The cart's two castors hang on a rocking beam that swings 1.5 degrees each way on a 60 mm pin. Design the hub that joins the beam to the pin.

The beam is two 25.4 mm plates, with their outer faces 215.4 mm either side of the middle. The hub has to hold both. A bronze bush goes into each end: 70 mm outside diameter, 40 mm long, with a 90 mm flange. One grease nipple feeds both bushes, by a cross hole in the pin just inside one of them.

The load is 55 kN downward, shared by the bushes. Their seats must be in line in the finished beam, and our boring head reaches only 150 mm. 60 a year.

The hub is a single length of heavy S355 tube, 101.6 mm outside and 63.5 mm inside, sawn and welded in raw. Welding would pull finished seats out of line, so the beam is stress-relieved first and the seats are bored afterwards.

It is 430.8 mm long, flush with the plates' outer faces. One pass can't reach through that, and needn't. Each end gets its own 70 mm seat, 42 mm deep, well within the head's reach. Most of each seat lies inside its plate, so the load passes from bush to plate with little bending of the tube. Around it 15.8 mm of wall remains.

Between the seats the raw bore stays as it is. It leaves 1.75 mm around the pin, and this space carries grease from one bush to the other. A 1 mm chamfer leads each bush in.

CAD program (FreeCAD, mm):

```python
"""Rocker boss. A tube through both plates, bored once it is welded in; it carries the bushes, and the grease between them."""

import FreeCAD as App
import Part
from FreeCAD import Vector

T25 = 25.4
ROCKER_IN = 190
ROCKER_OUT, BOSS_D, BOSS_BORE = ROCKER_IN + T25, 101.6, 63.5
BUSH_D = 70
BUSH_SEAT = 42
SIDES = (-1, 1)


def rod(d, z0, z1):
    return Part.makeCylinder(d / 2, abs(z1 - z0), Vector(0, 0, min(z0, z1)))


def rims(part, *where):
    """The circular edges about z at each (diameter, height)."""
    return [e for e in part.Edges if isinstance(e.Curve, Part.Circle)
            and any(abs(2 * e.Curve.Radius - d) < 0.005 and (e.Curve.Center - Vector(0, 0, z)).Length < 0.005 for d, z in where)]


boss = rod(BOSS_D, -ROCKER_OUT, ROCKER_OUT)
boss = boss.cut(rod(BOSS_BORE, -ROCKER_OUT, ROCKER_OUT))
for s in SIDES:
    boss = boss.cut(rod(BUSH_D, s * (ROCKER_OUT - BUSH_SEAT), s * ROCKER_OUT))
boss = boss.makeChamfer(1, rims(boss, *[(BUSH_D, s * ROCKER_OUT) for s in SIDES]))

result = boss
Part.show(result)
```
